Computers stand in an oil bath on plates that also meter the oil to them. Datum: the standing face and the middle of the bath, which is 588 mm from front to rear. Plates lie side by side at 196.5 mm pitch, in three welded bays of four, with an 8 mm rail between bays. Along both long walls runs a ledge, 30 mm wide and 1.5 mm below the datum, with an M4 thread 22 mm from the wall for each plate. A flat pipe, 100 mm wide, lies under the middle with its top 15 mm below the datum. Its feed, as wide and as high, comes from the rear under the right end plate. Two computers, each 195 x 290 mm and 15 kg, stand 146 mm in front of and behind the middle. Each stands on a rim 8 mm wide, round a recess 10 mm high that clears the screw heads. Each should get 8.3 L/min at a drop of 100 to 150 Pa, from below. A plate without computers must not lift. The oil is 0.8 kg/L and up to 65 °C. Twelve per tank: 3,600 a year.

Each computer gets twenty 5 mm holes, 4 x 5 at 36 x 45 mm. Their 393 mm² pass 8.3 L/min at 0.35 m/s, which costs about 130 Pa. The nearest hole edge is 53 mm from the middle, so the pipe covers none. The feed passes under ten holes of the right end plate, but 13.5 mm below the sheet, which leaves them free.

The plate is 1.5 mm 304. Its long edges are folded down 15 mm, which stiffens it and rests it on the pipe. Only the outer edge of each end plate lies beyond the pipe, and spans from ledge to ledge. The flanges stop 1.5 mm short of the ledges, and the flat ends lie on them.

At 195.5 mm wide, it leaves 1 mm for bend errors. It is 581 mm long, with 3.5 mm free at each wall.

130 Pa under the plate lifts with 15 N, about its own weight, so a screw holds each end. The holes for them are slots, 5.8 x 9 mm.

With forty equal holes and 3,600 plates a year, turret punching suits it better than laser cutting.

The part in CadQuery (millimetres):

```python
"""Distribution plate. Its flat ends are screwed to the ledges, or the oil would lift it; its flanges lie on the distribution pipe."""

import cadquery as cq

SHEET = 1.5
CLEAR = {4: 4.8, 5: 5.8, 6: 7}  # clearance holes, ISO 273 coarse
SLOT, TIE_T = 196.5, 8
BAY = 4 * SLOT + TIE_T
IN_X, IN_Y = BAY + 2 * SLOT, 335.5
WEIR_Y = 252.5
BATH_W = WEIR_Y + IN_Y
LEDGE, LEDGE_SCREW = (2 * IN_X - 2, 30, 4), 22
PAN, PAN_SLOT = (SLOT - 1, BATH_W - 7, 15), (9, CLEAR[5])  # distribution plate, with room for its bends and the welded bay
PAN_FLANGE = BATH_W - 2 * LEDGE[1] - 3
ROW = 292
JET_D, JET_PITCH, JET_COUNT = 5, (36, 45), (4, 5)  # under each miner


def rounded(width, height, radius):
    """Block under the plate's top side, with its two long upper edges rounded."""
    return (
        cq.Workplane("XY", origin=(0, 0, -PAN[2]))
        .box(width, PAN_FLANGE, height, centered=(True, True, False))
        .edges("|Y and >Z")
        .fillet(radius)
    )


plate = rounded(PAN[0], PAN[2], 2 * SHEET).cut(
    rounded(PAN[0] - 2 * SHEET, PAN[2] - SHEET, SHEET)
)
plate = plate.union(
    cq.Workplane("XY").rect(PAN[0] - 4 * SHEET, PAN[1]).extrude(-SHEET)
)
plate = plate.cut(
    cq.Workplane("XY")
    .rarray(1, BATH_W - 2 * LEDGE_SCREW, 1, 2)
    .slot2D(*PAN_SLOT, angle=90)
    .extrude(-SHEET)
)
for y in (-ROW / 2, ROW / 2):
    plate = plate.cut(
        cq.Workplane("XY", origin=(0, y, 0))
        .rarray(*JET_PITCH, *JET_COUNT)
        .circle(JET_D / 2)
        .extrude(-SHEET)
    )

result = plate
```
